- Hinge-side upright of a glazed cabinet door, 698 mm high and 2.6 kg. Datum: hinge edge, back face, mid-height.
- Two hinge heads, centred 240 mm above and below the middle. Each is 40 mm long with 2.5 mm corners, spans 2.4 to 20.3 mm from the hinge edge, and seats 10.2 mm in front of the back face. Two M3 screws hold it, 28 mm apart and 9 mm from the hinge edge.
- The 4 mm pane has its edge 14.5 mm from the hinge edge and its middle 15.1 mm from the back face. Its gasket is 5.6 mm wide, 7.1 mm over soft fins. A bead on the gasket's back reaches 1.6 mm behind the pane's edge and must bear on the channel's floor.
- The top and bottom members are 20 × 20 mm outside. Flat steel angles, 16.5 × 3.42 mm, join them to this part and reach 50 mm from each corner. An M3 countersunk screw through this part's back holds each angle, whose tapped hole lies 10 mm from the hinge edge and 21.8 mm from the door's top or bottom edge.
- The hinges must not break through the front or the outer edge.
- Steam; 10,000 a year.

A hinge seat deep inside a slim upright suggests a hollow extrusion with an inner web. It is 20 × 20 mm 6063 aluminium, mitred at both ends and powder coated.

The web's rear face lies 10.2 mm from the back, exactly where the hinge heads seat. It is 3.2 mm thick there, which gives an M3 thread about six turns. Under the glass channel 1.6 mm is enough.

A router cuts a 40.6 mm long notch for each head, down to the web. It runs out through the inner edge, because the head reaches 0.3 mm past it. On the other side it stops 2.1 mm short of the hinge edge, so the outer wall and the front stay whole. The notch's 2.5 mm corners suit both cutter and head.

The notches end more than 38 mm from the corner angles. The pane sits in a channel 6.6 mm wide, so only the gasket's fins touch its walls.

The part in CadQuery (millimetres):

```python
"""Hinge stile."""

import cadquery as cq

HEIGHT = 700
REVEAL = 1
DOOR_HEIGHT = HEIGHT - 2 * REVEAL
PROFILE = 20
WALL, BACK_WALL, WEB, SCREW_WEB = 1.6, 2.2, 1.6, 3.2  # the web is thicker where it is tapped
PANE_LAP = 5.5
PANE_ROOM = 1.5
CHANNEL, CHANNEL_DEPTH = 6.6, PANE_LAP + PANE_ROOM
WEB_Y = PROFILE - WALL - CHANNEL - WEB
KEY_T = 3.42
KEY_PLAY = 0.3
KEY_SEAT, RIB, RIB_REACH = 13, 1.4, 1.5  # the key slides between a raised seat on the back wall and two ribs
KEY_SCREW = 22  # from the corner
M3 = 3
M3_HEAD = 6.3
M3_COARSE = 3.6  # ISO 273; the steel angle is tapped 0.2 mm nearer the corner, so that the screw draws the mitre shut
HINGE_Z = (-240, 240)  # from mid-height
HEAD_LENGTH = 40
HEAD_SCREW_X, HEAD_SCREW_PITCH = 9, 28
NOTCH_X, NOTCH_LENGTH, NOTCH_R = 2.1, HEAD_LENGTH + 0.6, 2.5  # round corners from the cutter


def rounded_bar(x, y, width, depth, length):
    """A bar along z with rounded corners, its low corner at (x, y)."""
    return (
        cq.Workplane("XY")
        .box(width, depth, length, centered=(False, False, True))
        .edges("|Z")
        .fillet(0.4)
        .translate((x, y, 0))
    )


def frame_extrusion(length):
    """The door's extrusion: x from its outer edge, y from its back face."""
    floor_x = PROFILE - CHANNEL_DEPTH
    low, high = WEB_Y + WEB, WEB_Y + WEB + CHANNEL
    outline = (
        cq.Workplane("XY")
        .moveTo(0.8, 0)
        .lineTo(PROFILE - 0.8, 0)
        .tangentArcPoint((PROFILE, 0.8), relative=False)
        .lineTo(PROFILE, low - 0.5)
        .tangentArcPoint((PROFILE - 0.5, low), relative=False)  # the channel's mouth
        .lineTo(floor_x + 0.4, low)
        .tangentArcPoint((floor_x, low + 0.4), relative=False)
        .lineTo(floor_x, high - 0.4)
        .tangentArcPoint((floor_x + 0.4, high), relative=False)
        .lineTo(PROFILE - 0.5, high)
        .tangentArcPoint((PROFILE, high + 0.5), relative=False)
        .lineTo(PROFILE, PROFILE - 0.8)
        .tangentArcPoint((PROFILE - 0.8, PROFILE), relative=False)
        .lineTo(0.8, PROFILE)
        .tangentArcPoint((0, PROFILE - 0.8), relative=False)
        .lineTo(0, 0.8)
        .tangentArcPoint((0.8, 0), relative=False)
        .close()
    )
    key_room = rounded_bar(WALL, WALL, PROFILE - 2 * WALL, WEB_Y - WALL, length).cut(
        rounded_bar((PROFILE - KEY_SEAT) / 2, 0, KEY_SEAT, BACK_WALL, length)
    )
    for x in (WALL, PROFILE - WALL):
        key_room = key_room.cut(
            rounded_bar(x - RIB_REACH, BACK_WALL + KEY_T + KEY_PLAY, 2 * RIB_REACH, RIB, length)
        )
    screw_room = rounded_bar(
        WALL, WEB_Y + SCREW_WEB, PROFILE - CHANNEL_DEPTH - 2 * WALL, CHANNEL + WEB - SCREW_WEB, length
    )
    return outline.extrude(length / 2, both=True).cut(key_room).cut(screw_room)


def key_screws(length):
    """Centres (x, z) of the corner screws in the back of a frame member."""
    return [(PROFILE / 2, s * (length / 2 - KEY_SCREW)) for s in (-1, 1)]


def frame_member(length):
    """A length of the extrusion, mitred at both ends."""
    mitre = (
        cq.Workplane("XZ")
        .polyline(
            [
                (-PROFILE, -length / 2 - PROFILE),
                (2 * PROFILE, -length / 2 + 2 * PROFILE),
                (2 * PROFILE, length / 2 - 2 * PROFILE),
                (-PROFILE, length / 2 + PROFILE),
            ]
        )
        .close()
        .extrude(2 * PROFILE, both=True)
    )
    return (
        frame_extrusion(length + 2 * PROFILE)
        .intersect(mitre)
        .copyWorkplane(cq.Workplane("XZ"))
        .pushPoints(key_screws(length))
        .cskHole(M3_COARSE, M3_HEAD, 90, depth=BACK_WALL)
    )


HEAD_SCREWS = [(HEAD_SCREW_X, z + s * HEAD_SCREW_PITCH / 2) for z in HINGE_Z for s in (-1, 1)]

stile = frame_member(DOOR_HEIGHT)

notch = (
    cq.Workplane("XY")
    .box(2 * PROFILE, PROFILE + WEB_Y, NOTCH_LENGTH, centered=(False, False, True))
    .edges("|Y")
    .fillet(NOTCH_R)
)
for z in HINGE_Z:
    stile = stile.cut(notch.translate((NOTCH_X, -PROFILE, z)))

stile = stile.cut(
    cq.Workplane("XZ", origin=(0, WEB_Y, 0))
    .pushPoints(HEAD_SCREWS)
    .circle(M3 / 2)
    .extrude(-SCREW_WEB)
)

result = stile
```
